A crawling toy walks on hook-shaped feet, and this piece covers one of them. Datum: axle centre, X along the foot's spoke, Z outward from the spoke's inner face, in mm. Seen from outside, the foot curls clockwise.

- The blade to cover runs from Z 0 to 5, with 1 degree of draft. From a wider spoke, which ends 6.6 from the axle, its leg runs along X, 2.75 wide and centred 0.1 off X, away from the curl. It then bends into an arc between radii 9.3 and 11.3, which ends in a round tip 66 degrees from X.
- The blade has small crush ribs on both faces of the arc.
- A child pushes the piece on from outside.
- It walks on hard floors and carries up to 18 N.
- The next axle, with feet of the same reach, is 28 away; the feet must not touch.
- Six per toy: 600,000 a year.

The shoe follows the blade with 1 mm of ABS all round, so its outer radius is 12.3 mm. Two such wheels on axles 28 mm apart pass with 3.4 mm between them.

Inside is a channel with the blade's own outline and draft. It is open toward the body and at the leg, so the shoe slides on sideways. The clearance is a few hundredths, and the blade's ribs do the gripping, so the channel stays smooth. It is 5.3 mm deep, and the shoe's rim laps 0.3 mm past the blade's inner face.

The tread is 6.4 mm wide, which leaves 1.1 mm over the blade's outer face. The shoe begins 6.9 mm from the axle, so it also covers the bend and the outer part of the leg. Its outer edges are rounded to 0.7 mm for small fingers, all but the short one across the leg, which faces the axle and stays square. It draws straight from a two-part mould.

The part in build123d (millimetres):

```python
"""Shoe A. Z 0 is the shoe's rim here, 0.3 mm nearer the body than the spoke's inner face."""

import math
from build123d import *

def polar(length, angle):
    return Vector(length * math.cos(math.radians(angle)), length * math.sin(math.radians(angle)))


DRAFT = 1.0
SLOPE = math.tan(math.radians(DRAFT))
WHEEL_R, HOOK_SPAN, HEEL, HEEL_R, THROAT_R, LEG_W = 12.3, 66, 2.5, 3.3, 0.5, 4.8
SHOE_T, SHOE_W, SHOE_WALL, SHOE_EDGE_R, SHOE_FROM, SHOE_LAP = 4.0, 6.4, 1.0, 0.7, 6.9, 0.3
SPOKE_T = 5.0


def hook(inset, hand, start):
    """The outline of a hook whose spoke lies along X, inset from the shoe's outside."""
    outer, inner, heel, throat = WHEEL_R - inset, WHEEL_R - SHOE_T + inset, inset - HEEL, LEG_W - HEEL - inset
    heel_r, throat_r = HEEL_R - inset, THROAT_R + inset
    heel_centre = Vector(math.sqrt((outer - heel_r) ** 2 - (heel + heel_r) ** 2), heel + heel_r)
    throat_centre = Vector(math.sqrt((inner - throat_r) ** 2 - (throat + throat_r) ** 2), throat + throat_r)
    with BuildSketch() as outline:
        with BuildLine():
            Polyline((throat_centre.X, throat), (start, throat), (start, heel), (heel_centre.X, heel))
            RadiusArc((heel_centre.X, heel), heel_centre.normalized() * outer, -heel_r)
            RadiusArc(heel_centre.normalized() * outer, polar(outer, HOOK_SPAN), -outer)
            ThreePointArc(polar(outer, HOOK_SPAN), polar((outer + inner) / 2, HOOK_SPAN) + polar((outer - inner) / 2, HOOK_SPAN + 90), polar(inner, HOOK_SPAN))
            RadiusArc(polar(inner, HOOK_SPAN), throat_centre.normalized() * inner, inner)
            RadiusArc(throat_centre.normalized() * inner, (throat_centre.X, throat), throat_r)
        make_face()
        if hand < 0:
            mirror(about=Plane.XZ, mode=Mode.REPLACE)
    return outline.sketch


def shoe_channel(hand):
    with BuildPart() as channel:
        extrude(hook(SHOE_WALL - SHOE_LAP * SLOPE, hand, SHOE_FROM - 1), amount=SHOE_LAP + SPOKE_T, dir=(0, 0, 1), taper=DRAFT)
    return channel.part


hand = -1

with BuildPart() as part:
    extrude(hook(0, hand, SHOE_FROM), amount=SHOE_W, dir=(0, 0, 1), taper=DRAFT)
    fillet(part.edges().group_by(Axis.Z)[-1].filter_by(lambda e: e.geom_type != GeomType.LINE or abs((e % 0).X) > 0.5), SHOE_EDGE_R)
    add(shoe_channel(hand), mode=Mode.SUBTRACT)

result = part.part
```
